A watch's setting crown slides and turns in this sleeve, which keeps water out. Distances run outward from the flat on the case's side.

- Case: 316 stainless steel, with a reamed seat 2.2 mm in diameter and 2 mm deep. A 1.8 mm hole goes on inward from its floor. The sleeve must be watertight in the seat without a seal of its own.
- Crown: hub 1.53 mm; head 3.2 mm across, with its underside at 0.6 mm when pushed in.
- An O-ring of 1 x 0.4 mm sits on a 1.0 mm neck of the hub. Its middle is at -0.525 mm with the crown in, and 0.5 mm further out with the crown pulled. It must seal in both positions, squeezed by 15 to 30%.
- A fingernail goes behind the crown's head.
- 3 bar, sweat, 3,000 a year.

The press fit is the only seal to the case, so the sleeve is 2.23 mm outside, 0.03 mm tight, and held to h7. It is 316 stainless steel like the case, turned from bar.

The bore is reamed to 1.6 mm. That leaves 0.3 mm for the 0.4 mm cord, a squeeze of 25%. Pressing in can close the bore by up to 0.04 mm. The squeeze then reaches 30%, and the hub still has 0.03 mm of play.

At 2.5 mm long, the sleeve stands 0.5 mm out of the case and stops 0.1 mm short of the crown's head. With the crown pulled, the O-ring's outer edge is at about 0.18 mm, well inside. The outer mouth is countersunk by 0.1 mm a side to lead the O-ring in, and the inner end is chamfered to start in the seat.

The model, in CadQuery:

```python
"""Crown tube. Stands on the floor of its seat, z = 0; the outer mouth leads the O-ring in."""

import cadquery as cq

LEAD = 0.1
SLEEVE_D, SLEEVE_BORE, SLEEVE_L, SLEEVE_PRESS = 2.2, 1.6, 2.5, 0.03  # crown tube; its press fit is its seal

tube = (
    cq.Workplane("XY")
    .circle((SLEEVE_D + SLEEVE_PRESS) / 2)
    .extrude(SLEEVE_L)
    .faces("<Z")
    .edges()
    .chamfer(LEAD)
    .faces(">Z")
    .workplane()
    .cskHole(SLEEVE_BORE, SLEEVE_BORE + 2 * LEAD, 90)
)

result = tube
```
